This part closes the hub of a folding quadcopter from above and holds the upper ends of the arms' pivots. Datum: the hub's centre, x to the left, y to the rear, in mm.

- Pivots: 5.46 mm spigots, 1.8 long with a 0.4 mm chamfer at the end, at (±50.2, −50.2) and (±29.7, 29.7). A hard landing pushes one sideways with 560 N.
- Twelve posts with M3 threads: (±30, −103), (±9.8, −50), (±38.4, −25.2), (±38.9, 10.8), (±9.8, 22.9), (±10, 92).
- Power leads come down past the hub at x = ±47.4, y −109 to −92, and need 3 mm of air.
- Three plugs drop from a board above at (0, −76) and (±13, −92).
- An autopilot board, 42 × 40, centred at (0, −25), must come out upward.

Mass counts. We cannot make carbon laminate. 150 a year.

The plate works in its own plane, so a flat sheet is enough, and 150 a year can be routed without tooling. Phenolic laminate is light and needs no carbon equipment. I take 2 mm, which swallows the 1.8 mm spigots. Behind the chamfer 1.4 mm is left to bear the landing load, with 560 / (5.46 × 1.4) = 73 MPa on a pivot hole; that is worth a load test. The holes are routed undersize and reamed to 5.5 mm, as the spigots have only 0.04 mm of play in them, and at least 11 mm of laminate is left round each.

The outline follows the pivots and posts. Beside the nose it draws in to x = 39, which leaves the power leads about 7 mm of air. A 44 × 34 mm window lets the three plugs through. The middle window is 46 × 38 mm, so the autopilot lifts out when it is tilted. A third window at the tail, 28 × 40 mm, saves mass. Corners are rounded, 6 mm outside and 4 mm in the windows, which a router can follow. The post holes are 3.2 mm for M3.

The part in CadQuery (millimetres):

```python
"""Top plate. z = 0 is its underside, 11.5 above the hub's centre."""

import math
import cadquery as cq

FRONT_PIVOT_R, REAR_PIVOT_R = 71, 42
FRONT_FOLD, REAR_FOLD = 130, 45  # both pairs swing to the rear
ARMS = [("front left", -45, FRONT_PIVOT_R, FRONT_FOLD, 1, 57),
        ("rear left", 45, REAR_PIVOT_R, REAR_FOLD, -1, 140),
        ("rear right", 135, REAR_PIVOT_R, -REAR_FOLD, 1, 43),
        ("front right", 225, FRONT_PIVOT_R, -FRONT_FOLD, -1, 135.5)]
PLATE_T = 2
TOP_EDGE = [(16, -124), (39, -108), (39, -80), (65, -58), (63, -37), (47, -22), (47, 44), (21, 100)]  # the arms' leads come down beside its nose
PLATE_CORNER, WINDOW_CORNER = 6, 4
HATCH = (0, -25, 46, 38)  # x, y, width, length: the autopilot and its plugs come out here
TOP_WINDOWS = [(0, -87, 44, 34), HATCH, (0, 62, 28, 40)]
POST_D = 6
NOSE_POST, MID_POST_Y, TAIL_POST = (30, -103), -50, (10, 92)
PIVOT_SPIGOT = (5.5, 1.8)
ROOT_W = 12
ROOT_SOCKET = 21.4
STOP_R = 21  # of the rear arms' stop posts, about their pivot
FOLD_OVERRUN = 0.7  # an arm meets its stop post this many degrees beyond each end of its fold


def polar(r, angle, at=(0, 0)):
    return at[0] + r * math.cos(math.radians(angle)), at[1] + r * math.sin(math.radians(angle))


def both(*points):
    """Points of the left side, each followed by its twin on the right."""
    return [(side * x, y) for x, y in points for side in (1, -1)]


def front_stop():
    """One post stops the front root's tail when the arm is open, and its socket when it is folded."""
    between, socket, tail = math.radians(180 - FRONT_FOLD - 2 * FOLD_OVERRUN), (ROOT_SOCKET + POST_D) / 2, (ROOT_W + POST_D) / 2
    turn = math.atan2(socket * math.sin(between), tail + socket * math.cos(between))
    return polar(socket / math.sin(turn), ARMS[0][1] + FRONT_FOLD + FOLD_OVERRUN + math.degrees(turn), polar(FRONT_PIVOT_R, ARMS[0][1]))


TAIL_ANGLE = math.degrees(math.asin((ROOT_W + POST_D) / 2 / STOP_R))
FRONT_STOP = front_stop()
OPEN_STOP = polar(STOP_R, ARMS[1][1] + 180 - FOLD_OVERRUN - TAIL_ANGLE, polar(REAR_PIVOT_R, ARMS[1][1]))
FOLDED_STOP = polar(STOP_R, ARMS[1][1] + 180 + REAR_FOLD + FOLD_OVERRUN + TAIL_ANGLE, polar(REAR_PIVOT_R, ARMS[1][1]))
MID_POST = (OPEN_STOP[0], MID_POST_Y)
POSTS = both(FRONT_STOP, TAIL_POST, FOLDED_STOP, NOSE_POST, OPEN_STOP, MID_POST)
PIVOTS = [polar(r, bearing) for _, bearing, r, *_ in ARMS]
holes = {3.2: POSTS, PIVOT_SPIGOT[0]: PIVOTS}

plate = (
    cq.Workplane("XY")
    .polyline(TOP_EDGE + [(-x, y) for x, y in TOP_EDGE[::-1]])
    .close()
    .extrude(PLATE_T)
    .edges("|Z")
    .fillet(PLATE_CORNER)
)
for x, y, width, length in TOP_WINDOWS:
    window = cq.Workplane("XY").center(x, y).rect(width, length).extrude(PLATE_T).edges("|Z").fillet(WINDOW_CORNER)
    plate = plate.cut(window)
for d, places in holes.items():
    plate = plate.cut(cq.Workplane("XY").pushPoints(places).circle(d / 2).extrude(PLATE_T))

result = plate
```
